A servo in a drone's wing moves the aileron through a short rod outside the lower skin. Design that rod.
- It joins two plastic ball links. With servo and aileron at neutral the balls' centres are 74 mm apart.
- Each link has an M2 thread along the rod's axis. Its mouth is 16 mm from the ball's centre, and the thread should be engaged for 7 mm.
- An M2 nut, 1.6 mm thick, locks each link.
- The length between the balls must be adjustable when the aileron is set.
- The servo gives 0.9 N m at most on a 17 mm arm, in push and in pull. The arm swings up to 22° from square to the rod.
- It hangs in the airstream and gets damp from dew.
- 400 are needed a year.

At neutral the push is 0.9 / 0.017 = 53 N. With the arm fully swung its lever shrinks to about 16 mm and the push grows to about 57 N, so a slender rod must not buckle. I take 2 mm stainless rod, which needs no coating against dew and takes the links' M2 thread directly.

If the whole 74 mm between the balls had only the thread's core of 1.5 mm, it would buckle at π² × 193,000 × 0.25 / 74² = 87 N. The plain middle is thicker, so the real margin is larger.

The length follows from the links: each takes the rod to 9 mm from its ball's centre, so 74 − 18 = 56 mm. Each end is threaded for 11 mm: 7 mm in the link, 1.6 mm under the nut and the rest for adjustment. The rod is simply cut from stock and threaded, with 0.2 mm chamfers to start the links.

CAD program (CadQuery, mm):

```python
"""Aileron pushrod."""

import cadquery as cq

rod_length = 56

rod = cq.Workplane("XY").circle(1).extrude(rod_length).edges("%CIRCLE").chamfer(0.2)

result = rod
```
